- Job: lets a switchgear cubicle's earthing switch operate only while the breaker truck stands in its test position, and then holds the truck there.
- Datum: x to the right from the right face of a 10 mm thick interlock bar; y to the rear from the middle of the bar's slot, which is 25 mm long and 8 mm high.
- The cubicle pushes the slide 10 mm to the left. At rest it must clear the bar.
- It runs on two 8 mm posts at x 45 and 155, y 0, with 3.3 mm of height under their clips.
- A fixed keep at x 5.5 to 15.5 has an opening 28.6 mm wide about y 0.
- The push arrives 12 mm outside the truck's wall (x 215 to 218), through a window at y 177.5 to 204.5, 4 mm high.
- A return spring needs a 6 mm peg at x 85, y 0.
- Engaged, it takes 6 kN along y from the bar.
- Indoor, dry-running; 1,200 a year.

Everything happens in one plane, so a flat 3 mm plate does it, laser cut from S355. It is tumbled so that its edges slide, and blackened, which adds next to no thickness.

The nose is 22 mm wide in the 25 mm slot. Its tip rests 1 mm clear of the bar and enters 9 mm; then the shoulders meet the bar and end the stroke. At 6 kN the nose, whose corners are rounded by 1 mm, bears on 8 × 3 mm with 250 MPa, and its 22 × 3 mm root shears at 91 MPa. Just behind it the 28 mm body lies in the keep with 0.3 mm of play on each side, so the keep takes the side load as soon as the posts give a little.

The body runs to the right and turns rearward into a 26 mm wide tongue that passes the wall's window. The post slots are 25 mm long, more than the stroke needs: at assembly, before the bar goes in, the slide is pushed 16 mm inward, so that the tongue clears the wall and drops into place.

The push acts 191 mm behind the line of the posts, which stand only 110 mm apart, so each post bears 1.74 times the push, and a bare slide would lock once friction reached 110 / (2 × 191) = 0.29, which dry steel on steel can exceed. The slots' edges, left unoiled after the blackening, therefore get a bonded PTFE dry film 0.01 mm thick. The tray's designer is asked to keep the two posts free of paint and to give them the same film, of a kind that dries in air. The four layers leave 0.26 mm of the 0.3 mm of play between post and slot. At a friction of 0.15 the posts take up 52% of the push, and the rest moves the slide against its spring. Worn through to the steel, the film would let the slide lock again, so it has to be looked at when the truck is serviced.

The model, in CadQuery:

```python
"""Earthing slide. The cubicle's earthing switch pushes its tongue in, which only the test position lets it do.

The brief's datum lies at x = 80, y = 120 here; the slide's underside is z = 0.
"""

import cadquery as cq

TRAY_HALF = 298
BAR_X = 75
BAR_T = 10
SLIDE_Y = 120
SLIDE_T = 3
SLIDE_STROKE = 10
SLIDE_POST_X = (125, 235)
SLIDE_PEG_X = 165
SLIDE_W = 28
SLIDE_NOSE_W = 22
SLIDE_TONGUE_Y = (298, 324)
SIDES = (-1, 1)

tip, shoulder, (y0, y1) = BAR_X + BAR_T / 2 + 1, BAR_X + BAR_T / 2 + SLIDE_STROKE, SLIDE_TONGUE_Y
nose, body = ([SLIDE_Y + side * wide / 2 for side in SIDES] for wide in (SLIDE_NOSE_W, SLIDE_W))

# corners (x, y, radius)
corners = [
    (tip, nose[0], 1),
    (shoulder, nose[0], 0),
    (shoulder, body[0], 0.5),
    (270, body[0], 6),
    (270, y0, 4),
    (TRAY_HALF + 12, y0, 2),
    (TRAY_HALF + 12, y1, 2),
    (250, y1, 8),
    (250, body[1], 6),
    (shoulder, body[1], 0.5),
    (shoulder, nose[1], 0),
    (tip, nose[1], 1),
]
slide = cq.Workplane("XY").polyline([(x, y) for x, y, _ in corners]).close().extrude(SLIDE_T)
for x, y, radius in corners:
    if radius:
        slide = slide.edges("|Z").edges(cq.selectors.NearestToPointSelector((x, y, SLIDE_T / 2))).fillet(radius)

for x in SLIDE_POST_X:  # the slots' edges get a bonded PTFE dry film, without which the slide could lock on its posts
    slot = (
        cq.Workplane("XY")
        .center(x + 8.5, SLIDE_Y)
        .rect(25, 8.3)
        .extrude(SLIDE_T)
        .edges("|Z")
        .fillet(4)
    )
    slide = slide.cut(slot)
slide = slide.cut(cq.Workplane("XY").center(SLIDE_PEG_X, SLIDE_Y).circle(6 / 2).extrude(SLIDE_T))

result = slide
```
